On top of a robot car, a hobby servo stands shaft down and turns a camera head. Its cross-shaped horn has to be anchored to the deck, and that is this part's job. Datum: deck surface on the pan axis, y forward, mm.

- Horn: two crossed arms, 18 long, 4.4 wide, 1.4 thick, with a 7 hub that points up. Its underside sits 3 above the deck. It can take 1.2 screws at four points on a 7.2 radius.
- The servo's centre screw is driven from below, through a 5 hole in the deck on the axis.
- Deck holes: 2.3, at (±12.7, 10.7 and −20.2).
- The servo's lower boss sweeps a 9.1 radius, down to 7.6 above the deck; its case turns above 11.9.
- A cable slot starts at y = −30.7.
- Torque: up to 150 N mm. Quantity: 6,000 a year.

What matters here is torque, so the horn lies in a cross-shaped fence and doesn't hang on its small screws. Shared by four arms at about 7 mm, 150 N mm is some 5 N each. The fence is as high as the horn, 1.4 mm, with 0.1 mm of play and a chamfered mouth.

The base is 32 × 37.5 mm and 3 mm high, moulded in ABS. It is cored from below to a 1.6 mm skin. That keeps the walls even and leaves 1.4 mm over the deck for the heads of the horn's screws, which come up through four 1.4 mm holes. The corners stay solid round the deck screws, whose heads are sunk 1.7 mm.

A ring rises round the horn to 11 mm, 0.9 below the turning case. Inside it is at least 20 mm wide, so the servo's boss, with its 9.1 mm sweep, turns freely. A 5 mm hole on the axis lets the screwdriver through.

The model, in build123d:

```python
"""Pan foot. Stands on the deck, the pan axis at its origin."""

from build123d import *

DOWN = (Align.CENTER, Align.CENTER, Align.MAX)
SIDES = (-1, 1)  # left, right
LEAD_IN = 0.3
M2_SCREW, FOOT_SCREW = ((2, length, 4, 1.6) for length in (6, 5))  # ISO 7045
M2_CLEAR = 2.3
HORN_CLEAR = 1.4
DRIVER_HOLE = 5  # lets a driver reach the pan horn's screw
HORN_T = 1.4
HORN_HUB_D = 7
HORN_PLAY = 0.1
CROSS_L, CROSS_W, CROSS_HOLES = 18, 4.4, (5, 7.2)  # the trimmed horn in the foot
PAN_Y, FOOT_Y, FOOT_W, FOOT_L, FOOT_T, FOOT_R, FOOT_WALL = -2, -6.75, 32, 37.5, 3, 3, 1.6
RING_D, RING_H, FOOT_SCREW_SEAT = 23, 11, 1.3
FOOT_SCREW_IN = 3.3  # leaves a wall round the heads that the mould can fill
FOOT_SCREWS = [(i * (FOOT_W / 2 - FOOT_SCREW_IN), FOOT_Y + j * (FOOT_L / 2 - FOOT_SCREW_IN)) for i in SIDES for j in SIDES]
POCKET_WALL = 1


def lead_in(outline, plane):
    """The chamfer at the mouth of a pocket of this outline, which opens toward the plane's z."""
    with BuildPart() as mouth:
        with BuildSketch(plane):
            add(outline)
        extrude(amount=-LEAD_IN, taper=45)
    return mouth.part


def cross_outline(play):
    with BuildSketch() as cross:
        SlotOverall(CROSS_L + 2 * play, CROSS_W + 2 * play)
        SlotOverall(CROSS_L + 2 * play, CROSS_W + 2 * play, rotation=90)
        Circle(HORN_HUB_D / 2 + play)
    return cross.sketch


screws = [(x, y - PAN_Y) for x, y in FOOT_SCREWS]
inner = RING_D / 2 - FOOT_WALL + 0.1
with BuildPart() as foot:
    with BuildSketch():
        with Locations((0, FOOT_Y - PAN_Y)):
            RectangleRounded(FOOT_W, FOOT_L, FOOT_R)
    extrude(amount=FOOT_T, taper=1)
    fillet(foot.edges().group_by(Axis.Z)[-1], 0.4)
    with BuildSketch():
        Circle(RING_D / 2 + 0.1)
    extrude(amount=RING_H, taper=1)
    with Locations((0, 0, RING_H)):
        Cone(inner, inner + 0.1, RING_H - FOOT_T, align=DOWN, mode=Mode.SUBTRACT)
    with BuildSketch(Plane.XY.offset(FOOT_T)):  # a fence round the cross horn takes its torque
        add(cross_outline(HORN_PLAY + LEAD_IN + POCKET_WALL))
        add(cross_outline(HORN_PLAY), mode=Mode.SUBTRACT)
    extrude(amount=HORN_T)
    add(lead_in(cross_outline(HORN_PLAY + LEAD_IN), Plane.XY.offset(FOOT_T + HORN_T)), mode=Mode.SUBTRACT)
    with BuildSketch():  # cored from below
        with Locations((0, FOOT_Y - PAN_Y)):
            Rectangle(FOOT_W - 2 * FOOT_WALL, FOOT_L - 2 * FOOT_WALL)
        with Locations(*screws):
            Circle(FOOT_R + 0.4, mode=Mode.SUBTRACT)
    extrude(amount=FOOT_T - FOOT_WALL, mode=Mode.SUBTRACT)
    with Locations(*[(x, y, FOOT_T) for x, y in screws]):
        CounterBoreHole(M2_CLEAR / 2, M2_SCREW[2] / 2 + 0.1, FOOT_T - FOOT_SCREW_SEAT)
    Hole(DRIVER_HOLE / 2)
    with PolarLocations(CROSS_HOLES[1], 4):
        Hole(HORN_CLEAR / 2)

result = foot.part
```
